I need the block that ties the foot of a lift mast to the truck's side wall. It stands on the sill plate and fills the 50 mm between the back of the mast rail and the inside of the wall. Measure from the rail's front edge and the sill's top. The rail is 120 mm deep. The wall's foot ends 100 mm behind that edge and 110 mm above the sill, and has a 20 mm bevel at that corner. A 50 mm cross pin joins wall and block, 40 mm behind the edge and 65 mm up. The pin has to be locked from above, flush, by an M10 set screw. With a full load raised, the mast pushes 11 kN fore and aft at the pin. Indoor use. We need 300 a year, and the same piece should serve both sides.

The gap is 50 mm, so I flame-cut the block from 50 mm S235 plate and weld it to sill, rail and wall. No face needs milling. It is 100 mm long and 110 mm high, to end with the wall's foot. The upper rear corner has a 20 mm bevel.

The pin's hole is bored to 50.5 mm, which lets a plain pin sawn from bright bar slide in. Flame-cutting can't hold a hole that closely in 50 mm plate. The thinnest metal round it is 14.75 mm, at the front. The 11 kN presses on 50 × 50 mm, only 4.4 MPa, so mild steel is ample.

The M10 thread runs down from the top into the pin's hole. It has 19.75 mm of metal to hold in, enough for a 20 mm set screw to end about flush. It sits in the middle of the thickness, so one piece fits left and right.

The part in OpenSCAD (millimetres):

```openscad
// Foot block.
//
// y = 0 lies 20 behind the rail's front edge, and z = 0 is the sill's top.
// FOOT_BLOCK_TOP and the pin's z in MAST_PIN_AT are heights above the floor, which lies 80 below the sill's top.

$fn = 96;

FOOT_BLOCK_Y = 80;
FOOT_BLOCK_TOP = 190;
FOOT_BLOCK_BEVEL = 20;
FOOT_BLOCK_T = 50;
MAST_PIN_AT = [20, 145];  // y, z
MAST_PIN_D = 50;
MAST_PIN_SCREW = 10;
FRAME_FOOT = 20;
FRAME_T = 60;
FRAME_TOP = FRAME_FOOT + FRAME_T;
RAIL_Y = 40;
RAIL_DEPTH = 120;
RAIL_FRONT = RAIL_Y - RAIL_DEPTH / 2;

eps = 0.01;

rear = FOOT_BLOCK_Y;
top = FOOT_BLOCK_TOP - FRAME_TOP;

module foot() {
    difference() {
        rotate([90, 0, 90])
            linear_extrude(FOOT_BLOCK_T)
                polygon([
                    [RAIL_FRONT, 0],
                    [rear, 0],
                    [rear, top - FOOT_BLOCK_BEVEL],
                    [rear - FOOT_BLOCK_BEVEL, top],
                    [RAIL_FRONT, top]
                ]);

        translate([-eps, MAST_PIN_AT[0], MAST_PIN_AT[1] - FRAME_TOP])
            rotate([0, 90, 0])
                cylinder(d = MAST_PIN_D + 0.5, h = FOOT_BLOCK_T + 2 * eps);

        translate([FOOT_BLOCK_T / 2, MAST_PIN_AT[0], MAST_PIN_AT[1] - FRAME_TOP])
            cylinder(d = MAST_PIN_SCREW, h = FOOT_BLOCK_TOP - MAST_PIN_AT[1] + eps);
    }
}

foot();
```
